This ring closes an ISO-K 80 vacuum port and carries a replaceable window, with 1 bar outside and bakes at 150 °C; 600 are needed a year. Measured from its air face, the port's sealing plane lies at 12 mm, with a 110 mm rim, an 83 mm recess for a centring lip 2 mm high, a claw groove from 95 to 105 mm across and 2 mm deep in the air face, and a 3 mm wire half sunk in the rim at 7 mm. From the air side come an 80 mm glass disc reaching 3.1 mm in, its 69 × 4 mm O-ring pressed to 3 mm, and a 95 mm retainer held on the air face by four evenly spaced M4 screws on an 89 mm circle, entering 4 mm; glass and seal push with up to 1.4 kN, and the view is at least 60 mm.

Twelve millimetres must hold a recess, a seal groove and a window seat, so the depths are shared out first. The seat is 81 mm across and 3.8 mm deep, which keeps the glass 0.7 mm off the steel and gives it 0.5 mm of play a side. The groove goes 2.3 mm deeper, from 70 to 81 mm, so the cord is pressed to 3 mm against its inner wall. A 3.2 mm recess clears the lip and leaves 2.7 mm of steel over the groove. At 1.4 kN, 3.25 mm from its root, that ledge bends at only about 6 × 1,400 × 3.25 / (π × 81 × 2.7²) = 15 MPa.

The bore is 67 mm. The M4 holes are blind, with at least 1.6 mm of steel to the recess, so no thread leaks into the vacuum.

Stainless steel 304 bears the bake and keeps a hard sealing face. The ring is turned from hollow bar, which leaves marks running round the seals, then drilled and tapped.

The part in FreeCAD (millimetres):

```python
"""Flange. Air side at z = 0, sealing face on top."""

import math

import FreeCAD as App
import Part
from FreeCAD import Vector

FLANGE_D = 110
FLANGE_T = 12
RECESS_D = 83
RECESS_DEPTH = 3.2
WIRE_D = 3  # rim groove for the wire ring of a loose bolt ring
WIRE_FROM_FACE = 5
CLAW_ID, CLAW_OD, CLAW_DEPTH = 95, 105, 2  # ISO 1609 claw groove
APERTURE = 67
RIM_CHAMFER = 0.5
EDGE = 0.3  # break on the other turned edges
GROOVE_EDGE = 0.2  # break on the lips of the face grooves
GROOVE_R = 0.2  # corners of the face grooves
CORNER_R = 0.4  # inside corner of the recess
WINDOW_D = 80
WINDOW_PLAY = 0.5  # a side
SEAT_D, SEAT_DEPTH = WINDOW_D + 2 * WINDOW_PLAY, 3.8
LEAD_W, LEAD_DEPTH = 0.5, 1.5  # leads the glass into flange and retainer
GLAND_ID, GLAND_DEPTH = 70, 2.3  # 24 % squeeze (21 to 28 with glass 7.7 to 8.3 thick), 75 % fill
SCREWS = 4
SCREW_CIRCLE = 89
SCREW_D = 4
TAP_DEPTH = 7.1  # to the tap's tip; behind its lead the thread is full for 5 or more
CORE_D = 3.3
CORE_DEPTH = 8.2


def line(start, end):
    return Part.LineSegment(start, end).toShape()


def arc(start, middle, end):
    return Part.Arc(start, middle, end).toShape()


def outline(corners):
    """The edges along corners (diameter, z); a square corner may add "fillet" or "chamfer" and its size."""
    points = [Vector(corner[0] / 2, 0, corner[1]) for corner in corners]
    edges = []
    start = points[0]
    for i in range(1, len(points) - 1):
        point = points[i]
        if len(corners[i]) == 2:
            edges.append(line(start, point))
            start = point
            continue
        kind, size = corners[i][2:]
        back = (points[i - 1] - point).normalize() * size
        ahead = (points[i + 1] - point).normalize() * size
        edges.append(line(start, point + back))
        if kind == "fillet":
            middle = point + (back + ahead) * (1 - math.sqrt(0.5))
            edges.append(arc(point + back, middle, point + ahead))
        else:
            edges.append(line(point + back, point + ahead))
        start = point + ahead
    edges.append(line(start, points[-1]))
    return edges


def wire_lip(way):
    """Start, middle and end of the rounding from the rim into the wire groove, above (1) or below (-1) the wire."""
    center = Vector(FLANGE_D / 2 - EDGE, 0, wire_z + way * lip_z)
    to_rim = Vector(1, 0, 0)
    to_wire = (Vector(FLANGE_D / 2, 0, wire_z) - center).normalize()
    middle = (to_rim + to_wire).normalize()
    return [center + direction * EDGE for direction in (to_rim, middle, to_wire)]


floor = FLANGE_T - RECESS_DEPTH
wire_z = FLANGE_T - WIRE_FROM_FACE
lip_z = math.sqrt((WIRE_D / 2 + EDGE) ** 2 - EDGE ** 2)  # from the wire's middle to the end of the lip's rounding
gland_floor = SEAT_DEPTH + GLAND_DEPTH

section = outline([
    (FLANGE_D, wire_z + lip_z),
    (FLANGE_D, FLANGE_T, "chamfer", RIM_CHAMFER),
    # recess
    (RECESS_D, FLANGE_T, "chamfer", EDGE),
    (RECESS_D, floor, "fillet", CORNER_R),
    (APERTURE, floor, "chamfer", EDGE),
    # counterbore for the glass, with its lead-in and O-ring groove
    (APERTURE, SEAT_DEPTH, "chamfer", EDGE),
    (GLAND_ID, SEAT_DEPTH, "chamfer", GROOVE_EDGE),
    (GLAND_ID, gland_floor, "fillet", GROOVE_R),
    (SEAT_D, gland_floor, "fillet", GROOVE_R),
    (SEAT_D, LEAD_DEPTH),
    (SEAT_D + 2 * LEAD_W, 0),
    # claw groove
    (CLAW_ID, 0, "chamfer", GROOVE_EDGE),
    (CLAW_ID, CLAW_DEPTH, "fillet", GROOVE_R),
    (CLAW_OD, CLAW_DEPTH, "fillet", GROOVE_R),
    (CLAW_OD, 0, "chamfer", GROOVE_EDGE),
    (FLANGE_D, 0, "chamfer", RIM_CHAMFER),
    (FLANGE_D, wire_z - lip_z),
])
lower, upper = wire_lip(-1), wire_lip(1)
section += [
    arc(*lower),
    arc(lower[2], Vector((FLANGE_D - WIRE_D) / 2, 0, wire_z), upper[2]),
    arc(*upper[::-1]),
]
flange = Part.Face(Part.Wire(section)).revolve(Vector(0, 0, 0), Vector(0, 0, 1), 360)

holes = []
for i in range(SCREWS):
    angle = 2 * math.pi * i / SCREWS
    place = Vector(math.cos(angle), math.sin(angle), 0) * (SCREW_CIRCLE / 2)
    core = Part.makeCylinder(CORE_D / 2, CORE_DEPTH, place)  # ends flat, without the drill's point
    holes.append(core.fuse(Part.makeCylinder(SCREW_D / 2, TAP_DEPTH, place)))
flange = flange.cut(holes)

result = flange
Part.show(result)
```
